- Closes the inner end of a drone's removable outer wing panel, where it meets a boom. One design should serve left and right; 1,000 a year.
- Datum: leading edge and chord plane. Section: symmetric, chord 290, thickness 29.
- The panel's foam ends 6 from the boom's face.
- Carbon spars pass through: 14 across at 80, 8 at 180.
- At each spar a clamp, 40 long and 30 high, stands 3 proud of the boom.
- A latch arm, 10 wide in a space 8 high, passes at 48.
- A connector, body 20 x 6, sits at 130. Its flange is 2 thick and meets an equal flange on the boom.
- Lift on the panel: 69 N at 3 g.

Everything here has to fit in 6 mm. The two connector flanges take 4, so the rib's floor is 2 mm thick, and the connector then meets its partner exactly as the panel reaches the boom.

A bare 2 mm plate would be floppy, so a 1.6 mm rim follows the aerofoil up to the boom's face, and collars surround the spars. Over the clamps I cut rim and collars down to 3 mm. The main collar still bears 69 N on 14 x 3 mm, or 1.6 MPa.

At 1,000 a year, injection moulding in glass-filled nylon pays for a tool. All features rise from one side, so a plain two-plate mould makes it. Parallel walls would drag as the rib leaves the tool, so all walls have 0.6 degrees of draft, narrowing toward the boom. That leaves the rim 1.5 mm thick at its edge, and widens the openings by less than 0.1 mm. Section and openings are symmetric about the chord plane; turned over, the same rib fits the other wing.

The model, in CadQuery:

```python
"""Panel rib."""

import math
import cadquery as cq

GAP = 0.2  # glue gap across a bore or window, and clearance at each end of a clamp
DRAFT = 0.6  # degrees; walls narrow toward the boom, and openings widen
SPAN = 2100
CHORD = 290
THICK = 29
EDGE_T = 3  # trailing edges are as thin as foam fills
BOOM_X = 486
BOOM_W = 20
RIB_H, RIB_T, RIB_RIM = 6, 2, 1.6
OUTER_X = (BOOM_X + BOOM_W / 2 + RIB_H, SPAN / 2)
OUTER = [(OUTER_X[0], 0, CHORD, THICK), (OUTER_X[1], 0, 260, 20)]
MAIN_Y, REAR_Y, DUCT_Y, LATCH_Y = 80, 180, 130, 48
MAIN_D, REAR_D = 16, 10  # joiner spars; sleeves are one tube size up, the outer panels' spars one down
TUBE_WALL = 1
SPARS = [(MAIN_Y, MAIN_D), (REAR_Y, REAR_D)]
LATCH_W = 10
CATCH_H = 8
CLAMP_L = 40
CLAMP_WEB = 3
BOOM_PLUG = (20, 6, 8)


def lean(height):
    """How far a wall leans over by the draft."""
    return height * math.tan(math.radians(DRAFT))


def slab(x, y, z):
    """A block to cut between two limits on each axis, true at its foot. It widens upward by the draft."""
    width, depth, height = x[1] - x[0], y[1] - y[0], z[1] - z[0]
    return (
        cq.Workplane("XY", origin=(sum(x) / 2, sum(y) / 2, z[0]))
        .rect(width, depth)
        .workplane(offset=height)
        .rect(width + 2 * lean(height), depth + 2 * lean(height))
        .loft(ruled=True)
    )


def about(middle, size):
    return middle - size / 2, middle + size / 2


def post(x, y, z, d, cut=False):
    """Round, and drafted: it narrows upward; a cut widens."""
    height = z[1] - z[0]
    top = d / 2 + lean(height) if cut else d / 2 - lean(height)
    return cq.Workplane(obj=cq.Solid.makeCone(d / 2, top, height, cq.Vector(x, y, z[0])))


def ordinate(y, edge, chord, thick):
    """Half thickness of the symmetric NACA four-digit aerofoil at y."""
    s = max((y - edge) / chord, 0)
    return 5 * (thick - 0.3 * EDGE_T) * (0.2969 * math.sqrt(s) - 0.126 * s - 0.3516 * s ** 2 + 0.2843 * s ** 3 - 0.1036 * s ** 4) + s * EDGE_T / 2


def aerofoil(z, edge, chord, thick, inset=0):
    """The section at a height, its x running aft, less an inset all round."""
    def spot(k):
        y = edge + (chord - inset) * (1 - math.cos(math.pi * k / 24))
        return cq.Vector(y, math.copysign(1, k) * ordinate(y, edge, chord, thick))

    points = []
    for k in range(-12, 13):
        along = (spot(k + 1) - spot(k - 1)).normalized()
        points.append(spot(k) + cq.Vector(along.y, -along.x) * inset)
    return cq.Workplane("XY", origin=(0, 0, z)).spline(points, parameters=list(range(25))).close().val()


def aerofoil_part(z, section, front, rear, inset=0):
    """The section between two places on its chord, less a wall; square in front."""
    ys = [front + (rear - front) * (k / 8) ** 1.5 for k in range(9)]
    top, bottom = ([(y, way * (ordinate(y, *section) - inset)) for y in ys] for way in (1, -1))
    return (
        cq.Workplane("XY", origin=(0, 0, z))
        .moveTo(*bottom[0])
        .lineTo(*top[0])
        .spline(top, parameters=list(range(9)))
        .lineTo(*bottom[-1])
        .spline(bottom[::-1], parameters=list(range(9)))
        .close()
        .val()
    )


def rib(section, bores, windows):
    """A plate on z = 0, glued to the foam, with a rim and collars toward the joint. The aerofoil is symmetric, so a rib fits both sides."""
    edge, chord, _ = section
    levels = ((0, 0), (RIB_H, lean(RIB_H)))  # height, and the draft there
    plate = cq.Solid.makeLoft([aerofoil(z, *section, off) for z, off in levels], True)
    pocket = cq.Solid.makeLoft(
        [aerofoil_part(RIB_T + z, section, edge + 3 - off, edge + chord - 8 + off, RIB_RIM - off) for z, off in levels],
        True,
    )
    piece = cq.Workplane(obj=plate).cut(cq.Workplane(obj=pocket))
    for y, d in bores:
        piece = piece.union(post(y, 0, (0, RIB_H), d + 2 * RIB_RIM))
        piece = piece.cut(post(y, 0, (0, RIB_H), d + GAP, cut=True))
    for y, w, h in windows:
        piece = piece.cut(slab(about(y, w), about(0, h), (0, RIB_H)))
    return piece


def latch_window(y):
    return y, LATCH_W + 1, CATCH_H


def plug_window(y, body):
    """Socket and plug are glued in while they are mated, so that they meet again when the panel slides home."""
    return y, body[0] + GAP, body[1] + GAP


def cut_clamp_seats(piece):
    for y, _ in SPARS:
        piece = piece.cut(slab(about(y, CLAMP_L + 2 * GAP), about(0, 2 * THICK), (RIB_H - CLAMP_WEB, RIB_H)))
    return piece


piece = rib(OUTER[0][1:], [(y, d - 2 * TUBE_WALL) for y, d in SPARS], [latch_window(LATCH_Y), plug_window(DUCT_Y, BOOM_PLUG)])

result = cut_clamp_seats(piece)
```
